- One of two parallel plates that make a short link between two pivots of a robot arm, 270 mm apart.
- Datum: the link's middle plane. The plates lie inside a fork whose faces are 65 mm to each side. A felt ring, 4 mm thick when free, must seal between plate and fork.
- First pivot: tapered roller bearing, 75 mm outside and 20 mm wide, its outer face 62 mm from the middle. A second felt, 71 mm outside and 4 mm thick, seals the bearing's inner side.
- Second pivot: a steel hub, 60 mm outside, joins both plates rigidly and ends 63 mm from the middle.
- Load: about 40 kN along the link, shared by the two plates, with sideways jolts.
- Dusty hall. 600 plates a year.

Each plate carries 20 kN, and its thinnest place is round the bearing. I make it 25 mm thick and 100 mm wide, with round ends. Beside the 75 mm seat that leaves about 660 mm², or 30 N/mm².

The thickness comes from the bearing: a 20 mm seat plus a 5 mm lip with a 68 mm bore. The lip is the outer ring's shoulder, and the 71 mm felt is squeezed into its bore. With the outer face at 62 mm, the gap to the fork is 3 mm and squeezes the face felt by a quarter.

I laser-cut the outline from S235. The hub's hole is 60.2 mm, for an easy fit before welding. The bearing seats are bored only in the welded link, so that both plates' seats line up with each other and with the hub.

The part in CadQuery (millimetres):

```python
"""Short plate. x runs from the first pivot to the second; z = 0 is the inner face, 37 mm from the link's middle plane, and z points outward."""

import cadquery as cq

RATIO = 6                                   # the forearm's length over this link's
FOREARM = 1620
SHORT_LINK = FOREARM / RATIO
SMALL = dict(pin=35, bearing=62, width=18, cup=14, seal=55, seal_t=7, spacer=45, hub=60)
LARGE = dict(pin=45, bearing=75, width=20, cup=15.5, seal=68, seal_t=8, spacer=55, hub=75)
LEAD_IN = 1
WELD_PLAY = 0.2
RING_GRIP = 0.04
SHORT_W = 100
SHORT_T = 25

plate = (
    cq.Workplane("XY")
    .center(SHORT_LINK / 2, 0)
    .slot2D(SHORT_LINK + SHORT_W, SHORT_W)
    .extrude(SHORT_T)
)

# A bore with a lead-in chamfer.
plate = (
    plate.faces(">Z")
    .workplane(origin=(0, 0, SHORT_T))
    .cboreHole(LARGE["seal"], LARGE["bearing"] - RING_GRIP, LARGE["width"])
    .faces(">Z")
    .edges(cq.selectors.RadiusNthSelector(0))
    .chamfer(LEAD_IN)
)

plate = (
    plate.faces(">Z")
    .workplane(origin=(SHORT_LINK, 0, SHORT_T))
    .hole(SMALL["hub"] + WELD_PLAY)
)

result = plate
```
